The left rear arm of a folding drone is open underneath; this part closes it and is also what the aircraft stands on there. Measure x from the hinge axis along the arm, z from the ground. The arm's beam is 7.8 mm wide and flares to 14 at a round motor pod, 18.8 mm across and centred at x 72.8. Its lower edge falls from z 14.0 at x 9.4 to 9.7 at x 58.8, and then runs level. Inside, the pod's bore is 16.6 mm.

The arm offers cored holes for 1.6 mm thread-forming screws at x 13, 0.8 mm toward the tail, and at x 61.3 on the centreline. The bosses round these holes end 0.2 mm above the arm's lower edge. A hinge lug fills the first 9 mm. Motor wires lie in the beam and motor screws in the pod. A rough landing puts 30 N upward on the ground contact, which must stay within the pod's outline. We need 100,000 left-hand ones a year, for outdoor use.

Cover and foot are one moulding in PA6-GF30, which saves a joint where the landing load comes in. The cover follows the arm's edge as a shallow trough, 2.4 mm deep with 0.9 mm walls, and widens to a dish under the pod.

The stub foot stands 4.7 mm beyond the motor's axis, close to the pod's outer wall. At the ground it is 4 x 7.4 mm, hollow from above with walls of about 0.9 mm, and its lower edges are rounded. Over its roughly 17 mm² of wall, 30 N is less than 2 MPa, so the walls are set by moulding and not by strength.

Two screws go in from below. Their heads sink into recesses that leave 0.8 mm of plastic under the seam, and the trough stays solid round the root screw. There is no screw at the outer end: a rim 0.9 mm high fits inside the pod's bore there and keeps the dish from shifting sideways.

The part in FreeCAD (millimetres):

```python
"""Rear arm cover left."""

import math

import FreeCAD as App
import Part
from FreeCAD import Vector

BOSS_DRAFT = 1.0
CLEAR = 1.8
BOSS = 3.4
HEAD_ROOM = 3.4
REAR = dict(length=72.8, pod_low=7.2, start=9.4, cable=-1,
            split=(14.0, 9.7), cover=2.4, foot=((5.0, 8.4, 4.4, -2.2), (4.0, 7.4, 4.7, -2.4)))
ARM_HALF = 3.9
ARM_WALL = 0.9
FLARE = 17
FLARE_HALF = 7.0
ROOT_SCREW, POD_SCREW = (13, 0.8), 11.5
POD_D = 18.8
POD_BORE = 16.4


def outline(corners):
    """A closed wire through corners (point, radius)."""
    bends = []
    for k, (p, r) in enumerate(corners):
        if not r:
            bends.append([p])
            continue
        a = (p - corners[k - 1][0]).normalize()
        b = (corners[(k + 1) % len(corners)][0] - p).normalize()
        turn = a.getAngle(b)
        leg = r * math.tan(turn / 2)
        bends.append([p - a * leg, p + (b - a).normalize() * (r / math.cos(turn / 2) - r), p + b * leg])
    edges = []
    for bend, following in zip(bends, bends[1:] + bends[:1]):
        if len(bend) > 1:
            edges.append(Part.Arc(*bend).toShape())
        edges.append(Part.LineSegment(bend[-1], following[0]).toShape())
    return Part.Wire(edges)


def post(at, d, w0, w1, draft=0.0):
    """A round boss or hole from w0 to w1; it narrows toward w1 by the draft."""
    base, way, high = Vector(at[0], at[1], w0), Vector(0, 0, w1 - w0), abs(w1 - w0)
    if draft:
        return Part.makeCone(d / 2, d / 2 - high * math.tan(math.radians(draft)), high, base, way)
    return Part.makeCylinder(d / 2, high, base, way)


def seam_at(arm, x):
    a, b = arm["split"]
    return a + (b - a) * min((x - arm["start"]) / (arm["length"] - 14 - arm["start"]), 1)


def beam_at(arm, x):
    """Half width of the beam, which flares into the pod."""
    flare = max(x - arm["length"] + FLARE, 0)
    return ARM_HALF + (FLARE_HALF - ARM_HALF) * (flare / (FLARE - 5.2)) ** 2


def beam(arm, x0, x1, depth=0.0):
    """The cover of the arm's beam, at a depth under the skin; it runs on past their seam."""
    def section(x):
        half, seam = beam_at(arm, x), seam_at(arm, x)
        u0, v0 = half - depth + 0.06, seam + 1 + depth
        u1, v1, r = half - depth - 0.15, seam - arm["cover"] + depth, 1.5 - depth
        return outline([(Vector(x, u0, v0), 0), (Vector(x, u1, v1), r),
                        (Vector(x, -u1, v1), r), (Vector(x, -u0, v0), 0)])
    return Part.makeLoft([section(x0 + (x1 - x0) * k / 21) for k in range(22)], True, False, False, 8)


def under_arm(arm, x0):
    """All that lies under the seam between an arm and its cover."""
    x1, seam = arm["length"] - 14, arm["split"][1]
    points = [(x0, seam_at(arm, x0)), (x1, seam), (120, seam), (120, -20), (x0, -20)]
    profile = Part.makePolygon([Vector(x, -30, z) for x, z in points + points[:1]])
    return Part.Face(profile).extrude(Vector(0, 60, 0))


def cover_screws(arm):
    return [(ROOT_SCREW[0], -arm["cable"] * ROOT_SCREW[1]), (arm["length"] - POD_SCREW, 0)]


def foot(arm, depth=0.0):
    """The stub foot under a pod."""
    rings = []
    for (t, w, x, y), z in zip(arm["foot"], (arm["pod_low"] + 0.6 + 2 * depth, depth)):
        x += arm["length"]
        u, v, r = t / 2 - depth, w / 2 - depth, t / 2 - 0.4 - depth
        rings.append(outline([(Vector(x - u, y - v, z), r), (Vector(x + u, y - v, z), r),
                              (Vector(x + u, y + v, z), r), (Vector(x - u, y + v, z), r)]))
    solid = Part.makeLoft(rings, True, True)
    if depth:
        return solid
    return solid.makeFillet(1.2, [e for e in solid.Edges if e.BoundBox.ZMax < 0.1])


def pod_of(arm):
    """The round pod shell, with its lower rim rounded."""
    low, high = arm["pod_low"], arm["split"][1] + 1.5
    solid = Part.makeCone(POD_D / 2 - 0.1, POD_D / 2, high - low, Vector(arm["length"], 0, low))
    return solid.makeFillet(0.7, [e for e in solid.Edges if e.BoundBox.ZMax < low + 0.1])


def cover_of(arm):
    at, seam = (arm["length"], 0), arm["split"][1]
    low = arm["pod_low"]
    part = beam(arm, arm["start"] + 0.1, arm["length"] - 5.2)
    part = part.fuse(pod_of(arm)).removeSplitter()
    part = part.fuse(foot(arm)).removeSplitter()
    part = part.common(under_arm(arm, 1)).removeSplitter()
    part = part.cut(beam(arm, ROOT_SCREW[0] + 3.2, arm["length"] - POD_SCREW - 3.2, ARM_WALL))
    part = part.cut(post(at, POD_BORE - 1.8, seam + 1, low + ARM_WALL, 2)).removeSplitter()

    spigot = post(at, POD_BORE + 0.05, seam, seam + 0.9, 2).cut(post(at, POD_BORE - 1.75, seam, seam + 1))
    spigot = spigot.cut(Part.makeBox(arm["length"] - 5, 40, 60, Vector(0, -20, 0)))
    part = part.fuse(spigot).removeSplitter()
    part = part.cut(foot(arm, ARM_WALL).common(post(at, POD_BORE - 2.1, seam, 0, BOSS_DRAFT))).removeSplitter()

    for x, y in cover_screws(arm):
        part = part.fuse(post((x, y), BOSS - 0.2, seam_at(arm, x) - 0.5, seam_at(arm, x) + 0.2))
    part = part.removeSplitter()
    for x, y in cover_screws(arm):
        part = part.cut(post((x, y), CLEAR, 1, 60))
        part = part.cut(post((x, y), HEAD_ROOM - 0.1, seam_at(arm, x) - 0.8, 0))
    return part.removeSplitter()


result = cover_of(REAR)
Part.show(result)
```
